This is the wheel of a servo's third compound gear, which passes 0.22 N m to the last pinion at stall. That steel pinion carries it on a round seat, 4.82 mm across and 2 mm long, with a 0.15 mm chamfer at its top end. From the wheel's underside, the driving pinion's teeth reach from -0.45 to 1.95 mm on 9 mm centres; it has 11 teeth, module 0.4, 20 degree pressure angle, profile shift +0.4, cut 0.02 mm thin. The output gear turns 0.4 mm below the underside, its 7 mm hub stands on an axis 11 mm away, and a fixed bush faces the wheel at 2.1 mm. Speed is about 540 rpm, greased. Plan for 20,000 pieces a year.

A module of 0.4 on 9 mm centres gives 45 teeth, so the wheel takes 34. Its shift of -0.4 offsets the pinion's. The tips then measure 14.08 mm and pass the output hub with 7.5 - 7.04 = 0.46 mm.

The teeth carry 0.22 / 0.0068 = 32 N. Case-hardened 16MnCr5, turned and hobbed, takes it on a 2 mm face. That is also the length of the seat, and it leaves 0.1 mm under the bush.

All the torque crosses the bore: 0.22 / 0.0024 = 92 N round a 4.8 mm circle. The 0.3 mm lead-in and the seat's chamfer leave 1.55 mm of the bore in contact, which is 23 mm². A 0.02 mm press there needs only about 40 MPa of contact pressure at a friction of 0.1, so there is no key. One side has a lead-in for the pinion.

The part in CadQuery (millimetres):

```python
"""Third wheel, drawn upside down: z = 0 is its upper face, and the lead-in at z = 2 is on its underside, where the pinion enters."""

from math import acos, cos, degrees, pi, radians, sin, tan
import cadquery as cq

LEAD_IN = 0.3
WHEEL_3 = (0.4, 34, -0.4, 0.02)
PRESSURE_ANGLE = 20
WHEEL_3_B = 2
LARGE_SPIGOT = 4.8


def polar(r, angle):
    return r * cos(radians(angle)), r * sin(radians(angle))


def tip_d(gear):
    module, teeth, shift, _ = gear
    return module * (teeth + 2 + 2 * shift)


def root_d(gear):
    module, teeth, shift, _ = gear
    return module * (teeth - 2.5 + 2 * shift)


def toothed(gear):
    """Outline of involute teeth, one of them on +x."""
    module, teeth, shift, backlash = gear
    alpha, pitch_r = radians(PRESSURE_ANGLE), module * teeth / 2
    base_r, root_r, tip_r = pitch_r * cos(alpha), root_d(gear) / 2, tip_d(gear) / 2
    thick = module * (pi / 2 + 2 * shift * tan(alpha)) - backlash
    start_r = max(base_r, root_r)

    def half(r):
        roll = acos(min(base_r / r, 1))
        return degrees(thick / (2 * pitch_r) + tan(alpha) - alpha - tan(roll) + roll)

    radii = [start_r + (tip_r - start_r) * f for f in (0, 0.15, 0.4, 0.7, 1)]
    pitch = 360 / teeth
    outline = cq.Workplane("XY").moveTo(*polar(root_r, -half(start_r)))
    for k in range(teeth):
        mid = k * pitch
        rising = [polar(r, mid - half(r)) for r in radii]
        falling = [polar(r, mid + half(r)) for r in reversed(radii)]
        if root_r < start_r:
            outline = outline.lineTo(*rising[0])
        outline = (
            outline.spline(rising[1:], includeCurrent=True)
            .threePointArc(polar(tip_r, mid), falling[0])
            .spline(falling[1:], includeCurrent=True)
        )
        if root_r < start_r:
            outline = outline.lineTo(*polar(root_r, mid + half(start_r)))
        outline = outline.threePointArc(
            polar(root_r, mid + pitch / 2), polar(root_r, mid + pitch - half(start_r))
        )
    return outline.close()


gear = WHEEL_3
face = WHEEL_3_B
seat_d = LARGE_SPIGOT

result = (
    toothed(gear)
    .extrude(face)
    .cut(cq.Workplane("XY").circle(seat_d / 2).extrude(face))
    .faces(">Z")
    .edges(cq.selectors.NearestToPointSelector((0, 0, face)))
    .chamfer(LEAD_IN)
)
```
